An aircraft's fin has two 1.2 mm ASA skins that meet at a rounded top. Something must back their curved seam there.

Measure s up the fin and y aft. The top rib ends at s = 444 mm, and so does the straight strip behind the leading edge. Inside the skins, the front edge lies at about y = 167 mm there, 175 at s = 466, 193 at s = 494 and 223 at the top, s = 512.8. The rear edge stays at y = 366.

The room is symmetric about the fin's chord: at most 32 mm thick at s = 444, about 13 mm at the top. A rear spar fills the back up to s = 466; above that the back is open and must be closed.

Loads are light: air pressure, handling knocks and sun. Port and starboard fins are alike. 48 a year.

A straight wooden strip can't follow this edge, which curves back while the fin gets thinner. I print the backing in ASA, like the skins, so it bonds to them and expands with them.

It is a band, not a solid block: about 9 mm deep behind the leading edge, 8.5 mm under the top and 9 mm at the rear. That gives both skins a wide lap and leaves the middle empty. The front leg's depth is measured aft: square to its slanting edge it falls from 8 mm at the rib to about 4 mm where it meets the top. A gap under the skins takes glue and the spread of formed skins. It should be 0.25 mm, but as drawn it is so only up to s = 466, and shrinks with the fin's thickness to 0.11 mm at the top. So before gluing, sand both flanks there, by 0.14 mm each at the top and less lower down.

The front leg starts just over the rib. The rear leg starts above the spar, at s = 466, and closes the open back. The foremost point would print as a sliver, so I cut it off 2 mm back.

The section is symmetric, so one part fits both fins. It prints lying down and solid, in fine beads that fill its thin edges.

The model, in CadQuery:

```python
"""Fin rim. Over the rear spar it also closes the fin's back."""

import math
import cadquery as cq

REAR_HALF = 11  # half the thickness at every rear spar
FLAT_SLOPE = 2.5  # of the flat sides
FLAT_FROM = 0.3
SKIN = 1.2
NOSE_STRIP = 9
RIM_BOND = 0.25
FIN_TIP = 514  # along the fin, from the stabilizer's plane
FIN_BACK = 366  # rear spar's back, from the boom's entry
FIN_ROWS = [(0, 26, 1), (240, 102, 1), (400, 152, 1), (466, 174, 1), (494, 192, 0.82), (FIN_TIP, 224, 0.42)]  # along, leading edge, thickness
FIN_TOP_RIB = (440, 4)
FIN_BACK_TOP = 466


def tan(degrees):
    return math.tan(math.radians(degrees))


def between(rows, at):
    """The row at that station, on curves that pass through all rows and never overshoot them."""
    k = min(max(sum(r[0] <= at for r in rows) - 1, 0), len(rows) - 2)
    rate = lambda i, j: (rows[i + 1][j] - rows[i][j]) / (rows[i + 1][0] - rows[i][0])

    def slope(i, j):
        if i in (0, len(rows) - 1):
            return rate(min(i, len(rows) - 2), j)
        p, q = rate(i - 1, j), rate(i, j)
        return 2 * p * q / (p + q) if p * q > 0 else 0

    h = rows[k + 1][0] - rows[k][0]
    t = (at - rows[k][0]) / h
    return [(1 + 2 * t) * (1 - t) ** 2 * rows[k][j] + t * (1 - t) ** 2 * h * slope(k, j) + t * t * (3 - 2 * t) * rows[k + 1][j] + t * t * (t - 1) * h * slope(k + 1, j) for j in range(1, len(rows[0]))]


def curve(points):
    return cq.Edge.makeSpline(points, parameters=[float(k) for k in range(len(points))])


def ring(*runs):
    """A closed wire through runs of points: two points give a line, more a smooth curve, and lines join the runs."""
    edges, runs = [], [[cq.Vector(p) for p in run] for run in runs]
    for run, following in zip(runs, runs[1:] + runs[:1]):
        if len(run) > 1:
            edges.append(curve(run) if len(run) > 2 else cq.Edge.makeLine(*run))
        if (run[-1] - following[0]).Length > 1e-6:
            edges.append(cq.Edge.makeLine(run[-1], following[0]))
    return cq.Wire.assembleEdges(edges)


def bezier(handles, t):
    while len(handles) > 1:
        handles = [(a[0] + (b[0] - a[0]) * t, a[1] + (b[1] - a[1]) * t) for a, b in zip(handles, handles[1:])]
    return handles[0]


def inset_curve(handles, inset, steps):
    points = []
    for k in range(steps + 1):
        t = (k / steps) ** 1.3
        (y, z), a, b = bezier(handles, t), bezier(handles, t - 1e-4), bezier(handles, t + 1e-4)
        step = math.dist(a, b)
        points.append((y + inset * (b[1] - a[1]) / step, z - inset * (b[0] - a[0]) / step))
    return [(points[0][0], 0), *points[1:-1], (handles[-1][0], handles[-1][1] - inset * math.hypot(1, (b[1] - a[1]) / (b[0] - a[0])))]


def flat_sided(box, inset=0.0, way=1, steps=10):
    """Both sides of the tail surfaces: a curved nose, and one point at the end of the flat."""
    height = lambda share: REAR_HALF + (1 - share) * box * tan(FLAT_SLOPE)
    nose = inset_curve([(0, 0), (0.7, 0.6 * height(0.1)), (0.1 * box, height(0.1)), (FLAT_FROM * box, height(FLAT_FROM))], inset, steps)
    return [(y, way * z) for y, z in nose], [(box, way * (REAR_HALF - inset))]


def at_x(x, runs):
    return ring(*[[(x, y, z) for y, z in run] for run in runs])


def fin_room(x, upper, inset=SKIN):
    nose, thick = between(FIN_ROWS, x)
    return [[(nose + y, z * thick) for y, z in run] for run in flat_sided(FIN_BACK - nose, inset, 1 if upper else -1)]


def spanwise(first, last, count=32):
    """Stations that close up over the rounded end."""
    return [first + (last - first) * (0.25 * k / count + 0.75 * math.sin(math.radians(90 * k / count))) for k in range(count + 1)]


def both_halves(x, bond):
    top, under = fin_room(x, True, SKIN + bond), fin_room(x, False, SKIN + bond)
    under[0][0] = top[0][0]
    return [*top, *[run[::-1] for run in under[::-1]]]


RIM_END, RIM_REAR = 10, 9  # width under the rounded end, and ahead of the tail


def rim(first):
    """It fills the rounded end from that station on, and gives both skins a wide lap."""
    ends = [(x, fin_room(x, True)[0][0][0], fin_room(x, True)[-1][-1][0]) for x in spanwise(first - 1, FIN_TIP - RIM_END, 12)]
    sections = [at_x(x, both_halves(x, RIM_BOND)) for x in spanwise(first, FIN_TIP - SKIN - RIM_BOND, 16)]
    opening = ring([(x, nose + NOSE_STRIP) for x, nose, _ in ends], [(x, tail - RIM_REAR) for x, _, tail in ends[::-1]])
    inside = cq.Workplane(obj=opening).toPending().extrude(50, both=True)
    return cq.Workplane(obj=cq.Solid.makeLoft(sections)).cut(inside)


RIM_BLUNT = 2

piece = rim(sum(FIN_TOP_RIB) + RIM_BOND).cut(
    cq.Workplane("XY", origin=(FIN_BACK_TOP + RIM_BOND - 30, FIN_BACK, 0)).box(60, 40, 60)
)

# blunt the sharp lower end of the nose
blunt_y = piece.vertices("<Y").val().Y + RIM_BLUNT
result = piece.cut(cq.Workplane("XY", origin=(FIN_BACK_TOP, blunt_y - 20, 0)).box(200, 40, 60))
```
